The tray locates a drone's battery, 116 mm wide, 200 mm long, 128 mm high and 6.3 kg, on top of the spray tank, while a separate strap holds it down. Two grips stand out 1.5 mm more from the battery's tail face, starting 9 mm above its foot. Measured from the middle of its four M5 mounting points, which lie at x ±40, y ±74 (y toward the nose), the battery's centre is at y -2, a 4 mm rubber pad goes under it, and the tank's shoulders leave 68 mm to each side at the foot. Crews lift the battery in from the tail many times a day, it pushes with up to 125 N in any level direction at 2 g, spray drips on everything, and the year's need is 200.

Four low walls stop the battery sliding, so the strap only has to hold it down. One laser-cut blank of 1.5 mm 5052-H32 with four folded lips does this. The alloy bends without cracking and stands the wet.

Inside, the tray is 119 mm wide and 201 mm long, which leaves 1.5 mm at each side and 0.5 mm at each end. Outside it is 122 mm wide, clear of the shoulders.

The nose stop is 26 mm high. The tail lip is only 13.5 mm, 8 mm above the pad, so the battery needs little lift on its way in and is still caught. The lip ends 1 mm below the battery's grips, which reach out over it, so it can't be made higher. Side lips are 12 mm. If all 125 N pushed at the nose stop's top edge, its 80 mm width would bend at about 100 MPa, roughly half the yield.

The side lips end 4 mm short of each end of the tray, so the four folds don't run into each other at the corners. The M5 holes are 5.5 mm.

The model, in FreeCAD:

```python
"""Battery tray. The battery is lifted in over the low tail lip, and then lies between four walls.
The origin is on the tray's underside, 38 mm toward the nose from the middle of the four holes; y points to the nose."""

import FreeCAD as App
import Part
from FreeCAD import Vector

CLEAR = {3: 3.4, 4: 4.5, 5: 5.5, 6: 6.6}  # ISO 273 clearance holes
TRAY_W, TRAY_Y, TRAY_T, TRAY_LIP, TRAY_STOP, PAD_T = 122, (-142, 62), 1.5, 12, 26, 4
TRAY_STOP_W, TRAY_RELIEF, TRAY_CATCH = 80, 4, 8  # the side lips end short of the stops; the tail one stands 8 above the pad
TRAY_HOLES = [(x, y) for x in (40, -40) for y in (-112, 36)]


def bent(points, thickness, width):
    """Sheet bent up at both ends along a line of four (x, z) points, inside radius one thickness; the points lie on the outside of the bends."""
    (x1, z1), (_, bottom), (x2, _), (_, z2) = points
    inside = [(x2 - thickness, z2), (x2 - thickness, bottom + thickness),
              (x1 + thickness, bottom + thickness), (x1 + thickness, z1)]
    outline = [Vector(x, -width / 2, z) for x, z in points + inside]
    piece = Part.Face(Part.makePolygon(outline + outline[:1])).extrude(Vector(0, width, 0))
    for z, radius in ((bottom, 2 * thickness), (bottom + thickness, thickness)):
        # the edges along the width have their middle at y = 0
        bends = [e for e in piece.Edges
                 if abs(e.CenterOfMass.y) < 1e-3 and abs(e.CenterOfMass.z - z) < 1e-3]
        piece = piece.makeFillet(radius, bends)
    return piece


TRAY_CATCH_H = TRAY_T + PAD_T + TRAY_CATCH

tail, nose = TRAY_Y
sides = bent([(-TRAY_W / 2, TRAY_LIP), (-TRAY_W / 2, 0), (TRAY_W / 2, 0), (TRAY_W / 2, TRAY_LIP)], TRAY_T, nose - tail - 2 * TRAY_RELIEF)
sides = sides.translated(Vector(0, (tail + nose) / 2, 0))
stops = bent([(tail, TRAY_CATCH_H), (tail, 0), (nose, 0), (nose, TRAY_STOP)], TRAY_T, TRAY_STOP_W)
stops = stops.rotated(Vector(0, 0, 0), Vector(0, 0, 1), 90)
tray = sides.fuse(stops).removeSplitter()
for x, y in TRAY_HOLES:
    tray = tray.cut(Part.makeCylinder(CLEAR[5] / 2, 3 * TRAY_T, Vector(x, y, -TRAY_T)))

result = tray
Part.show(result)
```
